Design the foot that carries one side of a wheeled packing machine of up to 100 kg. Measure from the foot's middle and its underside, with x pointing outward.

- Castors: threaded bushes, 22 mm in diameter and 20 mm long, at x = 0, 180 mm in front and behind, flush with the underside.
- Column: 40 x 80 mm, standing 40 mm up, from x = -46 to -6.
- Gas spring inside the column: its 8 mm rod has an M6 end and presses down at x = -26 with 280 N or more.
- Cross tubes: 40 mm square, meeting the foot at x = -40, 147 mm in front and behind.
- Cabinet: stands on top out to x = 18 and 167 mm each way.
- End caps: upright for 17 mm, then leaning inward at 40° to the floor.

The castor wheels trail 30 mm behind their stems and swing out to 247 mm from the middle; stay within that. On a bad floor two diagonal castors carry everything, 490 N each. Rooms are damp and often wiped down. We need 1600 a year.

An 80 x 40 mm tube in S235 gives the column, cabinet and cross tubes flat faces at the right heights, and column and cross tubes can be welded to it. The column stands out 6 mm past the tube's inner side, though, so its inner wall hangs free and only the other three are welded. At 1600 a year, sawn stock needs no dies.

The wall is 4 mm. With 490 N on one castor and its wheel trailing outward, the moment at the middle is at most 490 x 210 = 103 N m. The section there, less the rod's hole, has about 10.1 cm³, so the stress is 10 MPa. The lower wall round the bushes is far worse off. The wheel trails 30 mm, so its 490 N also tilts the bush with 490 x 30 = 14.7 N m. Taken as a round plate, 75 mm across and clamped at its edge, a 2.5 mm wall would see about 63 MPa from the push and 172 MPa from the tilt. Together that is 235 MPa, the yield point of S235, so it would have no reserve. The stress falls with the square of the thickness, and at 4 mm it is about 90 MPa.

The tube is 419 mm long. Its slopes start 182 mm from the middle, 15 mm beyond the cabinet and the cross tubes, so both meet full faces. The ends are cut to the caps' angle and are welded shut against wash water. The tube's corners are rounded to 8 mm, so the caps' designer is asked to round theirs to 8 mm too, instead of 5 mm. The cross tubes' upper and lower welds fill the grooves that this rounding leaves.

The 22 mm holes go through the lower wall only, and the bushes are welded in them through its full 4 mm. For this the bushes' designer is asked to deepen their weld chamfer from 2 to 3 mm. The M6 hole in the top has just 4 turns of thread. That is enough, since the spring pushes the rod's shoulder onto the wall and the thread only keeps it in place.

CAD program (FreeCAD, mm):

```python
"""Foot tube."""

import math
import FreeCAD as App
import Part
from FreeCAD import Vector

SIDES = (-1, 1)  # left, right; or front, rear
FOOT_X = 312
FOOT_W = 80
FOOT_H = 40
FOOT_L = 419
FOOT_WALL = 4
FOOT_NOSE, FOOT_SLOPE = 17, 40
CAP_BEND_R = 2.5  # inside the end caps' bend
CASTOR_Y = 180
CASTOR_BUSH_D = 22
COLUMN_X = 286


def rounded_bar(w, h, length, r):
    """A bar along y, centred on the origin, with its long edges rounded."""
    bar = Part.makeBox(w, length, h, Vector(-w / 2, -length / 2, -h / 2))
    return bar.makeFillet(r, [e for e in bar.Edges if abs(e.Length - length) < 1e-6])


def box_tube(w, h, wall, length):
    outer = rounded_bar(w, h, length, 2 * wall)
    return outer.cut(rounded_bar(w - 2 * wall, h - 2 * wall, length, wall))


def foot_slope(z):
    return FOOT_L / 2 - (z - FOOT_NOSE) / math.tan(math.radians(FOOT_SLOPE)), z


tube = box_tube(FOOT_W, FOOT_H, FOOT_WALL, FOOT_L).translated(Vector(0, 0, FOOT_H / 2))

# Side outline, with rounded noses
end = [(FOOT_L / 2, -1), (FOOT_L / 2, FOOT_NOSE), foot_slope(FOOT_H + 1)]
points = [Vector(-FOOT_W, y, z) for y, z in end + [(-y, z) for y, z in end[::-1]]]
profile = Part.Face(Part.makePolygon(points + points[:1]))
envelope = profile.extrude(Vector(2 * FOOT_W, 0, 0))
noses = [
    e for e in envelope.Edges
    if abs(abs(e.CenterOfMass.y) - FOOT_L / 2) < 1e-6 and abs(e.CenterOfMass.z - FOOT_NOSE) < 1e-6
]
envelope = envelope.makeFillet(CAP_BEND_R, noses)

holes = [Part.makeCylinder(CASTOR_BUSH_D / 2, FOOT_WALL, Vector(0, s * CASTOR_Y, 0)) for s in SIDES]
holes.append(Part.makeCylinder(3, FOOT_WALL, Vector(COLUMN_X - FOOT_X, 0, FOOT_H - FOOT_WALL)))  # for the gas spring's rod

result = tube.common(envelope).cut(holes)
Part.show(result)
```
